- Holds a track's tension on trapped grease, pumped in by hand; 200 a year.
- Datum: its flat base, which stands against a 20 mm wall. The wall has a 25 hole on the axis for centring, and two M10 screws come through it, 26 to each side.
- A ram of 50 diameter and 150 length slides in from the far end. Fully in, it shows 5; in use it moves 90 out from there.
- Seal: a U-cup of 50 x 60 x 7.
- A sleeve on the ram, 72 inside, slides over the cylinder and covers up to 131 from its mouth.
- Filling valve: M16 x 1.5 with 14 of thread and a sealing ring of 22, pointing square to the line of the screws.
- Push on the ram: 56 kN at most. Mud outside.

With 56 kN on a 50 mm ram the grease reaches 55,700 / 1,963 = 28 MPa, so the body is turned and bored from solid C45 bar, with no weld under pressure.

The sleeve sets the outside: 70 diameter, 1 mm clear all round. The wall of 10 sees 88 MPa of hoop stress. The seal's groove, 60 across and 12 from the mouth, cuts the wall to 5 and raises that to 186, which C45 still carries.

The bore is 145 deep and the base 36 thick. For its last 42 mm the body grows to 75, which makes room for the screws and lies 8 beyond the sleeve's reach. The valve enters the base on a flat spot 34 from the axis, and 5 mm drillings lead its grease to the bore.

A spigot of 24.7 centres the cylinder. The push goes straight into the wall, so two M10 threads, 18 deep, only hold it there.

The part in CadQuery (millimetres):

```python
"""Grease cylinder. Its base is z = 0, its valve port faces +x."""

import math
import cadquery as cq

BULKHEAD_T = 20
RAM_D = 50
RAM_L = 150
CYLINDER_D, CYLINDER_HEAD_L, CYLINDER_TUBE_D, CYLINDER_BASE, CYLINDER_SPIGOT, RAM_SHOWS = 75, 42, 70, 36, 25, 5
CYLINDER_SCREW = 10
CYLINDER_SCREW_R = 26
CYLINDER_THREAD_L = 18
ROD_SEAL_OD = 60
ROD_SEAL_GROOVE = 8
ROD_SEAL_AT = 12
VALVE_SEAT = 34
VALVE_SPOT = 28
VALVE_D = 16
VALVE_THREAD_L = 14
GREASE_WAY = 5
CYLINDER_DEEP = RAM_L - RAM_SHOWS
CYLINDER_L = CYLINDER_DEEP + CYLINDER_BASE


def half_section(points):
    """Half the section of a round piece, from (radius, z) corners."""
    return cq.Workplane("XZ").polyline(points).close()


def ring_section(bore, outside, bottom, top):
    return half_section([(bore / 2, bottom), (outside / 2, bottom), (outside / 2, top), (bore / 2, top)])


def drill_section(d, mouth, deep):
    """A drilled hole with its point; a negative depth goes down from the mouth."""
    return half_section([(0, mouth), (d / 2, mouth), (d / 2, mouth + deep), (0, mouth + deep + math.copysign(0.3 * d, deep))])


def tapped_hole(d, pitch, deep):
    """A blind tapped hole, down from z = 0."""
    drill = (d - pitch) / 2
    return half_section([(0, 0), (d / 2, 0), (d / 2, -deep), (drill, -deep), (drill, -deep - 3 * pitch), (0, -deep - 3 * pitch - 0.6 * drill)]).revolve()


VALVE_Z, GREASE_WAY_L = -CYLINDER_BASE / 2, CYLINDER_BASE / 2 + 4
CYLINDER_END, ROD_SEAL_Z = BULKHEAD_T - 5, ROD_SEAL_AT - CYLINDER_L


def cylinder_outside():
    spigot = CYLINDER_SPIGOT / 2 - 0.15
    return [(spigot - 1, CYLINDER_END), (spigot, CYLINDER_END - 1), (spigot, 0), (CYLINDER_D / 2, 0), (CYLINDER_D / 2, 2 - CYLINDER_HEAD_L),
            (CYLINDER_TUBE_D / 2, -CYLINDER_HEAD_L), (CYLINDER_TUBE_D / 2, 2 - CYLINDER_L), (CYLINDER_TUBE_D / 2 - 2, -CYLINDER_L)]


def cylinder_bore():
    return [(RAM_D / 2 + 1, -CYLINDER_L), (RAM_D / 2, 1 - CYLINDER_L), (RAM_D / 2, -CYLINDER_BASE)]


valve_seat = cq.Workplane("YZ", origin=(VALVE_SEAT, 0, VALVE_Z))
valve_thread = (
    tapped_hole(VALVE_D, 1.5, VALVE_THREAD_L + 2)
    .rotate((0, 0, 0), (0, 1, 0), 90)
    .translate((VALVE_SEAT, 0, VALVE_Z))
)

cylinder = (
    half_section([(0, CYLINDER_END), *cylinder_outside(), *cylinder_bore(), (0, -CYLINDER_BASE)])
    .revolve()
    .cut(ring_section(RAM_D, ROD_SEAL_OD, ROD_SEAL_Z, ROD_SEAL_Z + ROD_SEAL_GROOVE).revolve())
    .cut(drill_section(GREASE_WAY, -CYLINDER_BASE, GREASE_WAY_L).revolve())
    .cut(valve_seat.circle(VALVE_SPOT / 2).extrude(10))
    .cut(valve_thread)
    .cut(valve_seat.circle(GREASE_WAY / 2).extrude(-VALVE_SEAT))
)
for y in (-CYLINDER_SCREW_R, CYLINDER_SCREW_R):
    cylinder = cylinder.cut(tapped_hole(CYLINDER_SCREW, 1.5, CYLINDER_THREAD_L).translate((0, y, 0)))

result = cylinder
```
